The camera of a small gimbal stands on this tray, which hangs under an upright beside the pitch motor. Distances run from the motor's outer face towards the camera, heights from the deck, 25.7 mm below the pitch axis. The upright's foot is 8.5 mm thick and 25 mm wide, starts at the face and reaches 1 mm below the deck. Two M3 button screws, 14 mm apart and 4.75 mm out, hold it from below, and the tray must slide 11 mm fore and aft on them. The camera's 1/4-20 screw stands 53 mm out. It is captive, with an 8.2 mm collar that bears 6.5 mm below the deck. A motion sensor board, 1 mm thick on two M2 screws 10 mm apart, rides underneath with its plug facing down. Its lead is clipped to the tray's heel, under the motor, with an M2.5 screw. The whole tray swings inside a 53 mm radius about the pitch axis. Landing load is 15 N at the screw; volume is 500 a year.

Mass here swings with the camera, so the deck is only 1.5 mm thick. A rib 10 mm wide brings it to 9 mm where load runs, from the heel out to the camera screw. It is milled from 6061-T6 in three set-ups.

The upright stands in a groove 1 mm deep with 0.1 mm of play a side, which keeps the tray square while it slides. The M3 screws run in one long slot, their heads sunk 5.5 mm into the underside.

Two tapped 1/4-20 holes, 53 and 44.5 mm out, give a choice of place. Each is counterbored 8.4 mm from below for the collar. The bores would leave a 0.1 mm web between them, so it is cut away. A lip 1 mm high squares the camera's back. It stands 6 mm behind the screw's axis, so a camera whose socket lies farther than that from its back would rest on the lip and tilt; for such a camera the lip must be milled off flush with the deck.

The sensor's pocket is open below, with 3.2 mm of floor above it and 1 mm walls in front and behind. At its outer end 15 N × 26 mm gives under 10 MPa. The M3 screws' slot is the weakest place: beyond the ends of its recess it leaves a strip 2.9 mm wide in front and one of 1.9 mm behind, both 7.2 mm high. If the rear one bore all of 15 N × 48 mm, it would see 44 MPa, about a sixth of the alloy's yield strength of 276 MPa.

The model, in FreeCAD:

```python
"""Tray. x = 0 is the motor's outer face, with the camera towards -x; z = 0 is the deck, z up.
y = 0 lies under the pitch axis, with the tray at the front end of its slide; the front is towards -y."""

import math
import FreeCAD as App
import Part
from FreeCAD import Vector

M2 = 2
M2_5 = 2.5
M3_CLEAR = 3.4
CAMERA_THREAD = 6.35
EDGE = 0.5                               # chamfer on the frame
CORNER_R = 2.2                           # inside corners of the outline, the rib and the pocket
SLIDE_PLAY = 0.1
UPRIGHT_T = 2
BLOCK_T = 8.5
TRAY_SCREW_PITCH = 14
DECK_T = 1.5
TRAY_T = 9
TRAY_HEEL, TRAY_TIP, TRAY_BACK, TRAY_FRONT, TRAY_WING = 3.5, -65, 12, -8.5, -24
WING_CORNER, TIP_BEVEL = -9.5, (3.8, 5.2)  # bevels at the front and at the back
LIP_W, LIP_H = 2, 1
GROOVE_H = 1
RELIEF_W, RELIEF_H = 9.5, 0.8            # across the underside, below the groove
KEEL_Y, KEEL_W, KEEL_STEP = 4, 10, -12
CAMERA_HOLES = (-53, -44.5)
COLLAR_SEAT, COLLAR_ROOM_D, COLLAR_GAP_W = 6.5, 8.4, 4.6  # counterbores for the camera screw's collar, to this depth under the deck
TRAY_TRAVEL, TRAY_RECESS_W, TRAY_RECESS = 11, 6.2, 5.5  # slot and recess for the screws' heads
SENSOR_X, SENSOR_PITCH = -23, 10
SENSOR_FLOOR, SENSOR_WALL, SENSOR_END = 3.2, 1, (-27, -10)  # pocket for the sensor, open below for its plug
HEEL_HOLE_AT = (-4, -6.2)                # M2.5 for the clip of the sensor's lead


def flat(corners, radius=0, rounded=None):
    """A face through these corners; those in `rounded`, or all, get the radius."""
    points = [Vector(x, y, 0) for x, y in corners]
    stops = []
    for i, corner in enumerate(points):
        if radius and (rounded is None or corners[i] in rounded):
            to_last = (points[i - 1] - corner).normalize()
            to_next = (points[(i + 1) % len(points)] - corner).normalize()
            half = to_last.getAngle(to_next) / 2
            middle = (to_last + to_next).normalize() * (radius / math.sin(half) - radius)
            setback = radius / math.tan(half)
            stops.append((corner + to_last * setback, corner + middle, corner + to_next * setback))
        else:
            stops.append((corner,))
    edges = []
    for i, stop in enumerate(stops):
        edges.append(Part.LineSegment(stops[i - 1][-1], stop[0]).toShape())
        if len(stop) == 3:
            edges.append(Part.Arc(*stop).toShape())
    return Part.Face(Part.Wire(edges))


def extruded(face, bottom, top):
    return face.translated(Vector(0, 0, bottom)).extrude(Vector(0, 0, top - bottom))


def edges_at(part, z):
    return [e for e in part.Edges if all(abs(v.Z - z) < 1e-4 for v in e.Vertexes)]


TRAY_SCREW_Z = (UPRIGHT_T + BLOCK_T) / 2 - 0.5  # from the motor's outer face, towards the camera
WING_LINE = WING_CORNER + TRAY_WING      # x + y along the wing's slanted edge
TRAY_SLOT = (-TRAY_SCREW_PITCH / 2 - TRAY_TRAVEL, TRAY_SCREW_PITCH / 2)  # centres of its ends
SENSOR_HOLES = [(SENSOR_X, side * SENSOR_PITCH / 2) for side in (1, -1)]


def tray_outline():
    front, back = TIP_BEVEL
    root = (WING_LINE - TRAY_FRONT, TRAY_FRONT)
    return flat([(TRAY_HEEL, TRAY_WING), (TRAY_HEEL, TRAY_BACK), (TRAY_TIP + back, TRAY_BACK), (TRAY_TIP, TRAY_BACK - back),
                 (TRAY_TIP, TRAY_FRONT + front), (TRAY_TIP + front, TRAY_FRONT), root, (WING_CORNER, TRAY_WING)], CORNER_R, [root])


def tray_lip():
    """The raised edge that squares the camera."""
    start, end = TRAY_TIP + TIP_BEVEL[1], -BLOCK_T - SLIDE_PLAY
    return flat([(start - LIP_W, TRAY_BACK - LIP_W), (end, TRAY_BACK - LIP_W), (end, TRAY_BACK), (start, TRAY_BACK)])


def tray_keel():
    """The full thickness: the heel, and the rib that runs out to the camera screw."""
    front, back = KEEL_Y - KEEL_W / 2, KEEL_Y + KEEL_W / 2
    inside = [(KEEL_STEP, back), (WING_LINE - front, front)]
    body = extruded(flat([(TRAY_HEEL, TRAY_WING), (TRAY_HEEL, TRAY_BACK), (KEEL_STEP, TRAY_BACK), inside[0], (CAMERA_HOLES[0], back),
                          (CAMERA_HOLES[0], front), inside[1], (WING_CORNER, TRAY_WING)], CORNER_R, inside), -TRAY_T, -DECK_T)
    centre = Vector(CAMERA_HOLES[0], KEEL_Y, -TRAY_T)
    end = Part.makeCylinder(KEEL_W / 2, TRAY_T - DECK_T, centre, Vector(0, 0, 1), 180)
    end.rotate(centre, Vector(0, 0, 1), 90)
    return body.fuse(end).removeSplitter()


def sensor_outline():
    """The pocket under the tray."""
    back, slant = KEEL_Y + KEEL_W / 2 - SENSOR_WALL, WING_LINE + SENSOR_WALL * math.sqrt(2)
    start, end = SENSOR_END
    return flat([(start, back), (start, slant - start), (end, slant - end), (end, back)], CORNER_R)


def tray_slot(width):
    r = width / 2
    left, right = -TRAY_SCREW_Z - r, -TRAY_SCREW_Z + r
    front, back = TRAY_SLOT
    return Part.Face(Part.Wire([
        Part.LineSegment(Vector(right, front, 0), Vector(right, back, 0)).toShape(),
        Part.Arc(Vector(right, back, 0), Vector(-TRAY_SCREW_Z, back + r, 0), Vector(left, back, 0)).toShape(),
        Part.LineSegment(Vector(left, back, 0), Vector(left, front, 0)).toShape(),
        Part.Arc(Vector(left, front, 0), Vector(-TRAY_SCREW_Z, front - r, 0), Vector(right, front, 0)).toShape(),
    ]))


def collar_room():
    """A counterbore under each hole. They all but touch, so the web between them is cut away."""
    depth = TRAY_T - COLLAR_SEAT
    web = Part.makeBox(CAMERA_HOLES[1] - CAMERA_HOLES[0], COLLAR_GAP_W, depth,
                       Vector(CAMERA_HOLES[0], KEEL_Y - COLLAR_GAP_W / 2, -TRAY_T))
    return web.fuse([Part.makeCylinder(COLLAR_ROOM_D / 2, depth, Vector(x, KEEL_Y, -TRAY_T)) for x in CAMERA_HOLES]).removeSplitter()


HEEL_WALL = TRAY_HEEL + TRAY_SCREW_Z - TRAY_RECESS_W / 2

keel = tray_keel()
keel = keel.makeChamfer(EDGE, edges_at(keel, -TRAY_T))

lip = extruded(tray_lip(), -EDGE, LIP_H)
lip = lip.makeChamfer(EDGE, [max(edges_at(lip, LIP_H), key=lambda e: e.CenterOfMass.y)])

tray = extruded(tray_outline(), -DECK_T, 0)
tray = tray.makeChamfer(EDGE, [e for e in edges_at(tray, 0)
                               if not TRAY_BACK - TIP_BEVEL[1] < e.CenterOfMass.y < TRAY_BACK - EDGE])
tray = tray.fuse([keel, lip]).removeSplitter()

# groove and slot in which the upright slides to balance the pitch axis
tray = tray.cut(Part.makeBox(BLOCK_T + 2 * SLIDE_PLAY, -4 * TRAY_WING, TRAY_T,
                             Vector(-BLOCK_T - SLIDE_PLAY, 2 * TRAY_WING, -GROOVE_H)))
tray = tray.cut(extruded(tray_slot(M3_CLEAR), -TRAY_T, 0))
tray = tray.cut(extruded(tray_slot(TRAY_RECESS_W), -TRAY_T, TRAY_RECESS - TRAY_T))
tray = tray.cut(Part.makeBox(RELIEF_W, -4 * TRAY_WING, RELIEF_H,
                             Vector(-BLOCK_T / 2 - RELIEF_W / 2, 2 * TRAY_WING, -TRAY_T)))
tray = tray.cut(Part.makeCylinder(M2_5 / 2, HEEL_WALL, Vector(TRAY_HEEL, *HEEL_HOLE_AT), Vector(-1, 0, 0)))

# seat of the sensor
tray = tray.cut(extruded(sensor_outline(), -TRAY_T, -SENSOR_FLOOR))
for x, y in SENSOR_HOLES:
    tray = tray.cut(Part.makeCylinder(M2 / 2, TRAY_T, Vector(x, y, -TRAY_T)))

for x in CAMERA_HOLES:
    tray = tray.cut(Part.makeCylinder(CAMERA_THREAD / 2, TRAY_T, Vector(x, KEEL_Y, -TRAY_T)))
tray = tray.cut(collar_room())

result = tray.removeSplitter()
Part.show(result)
```
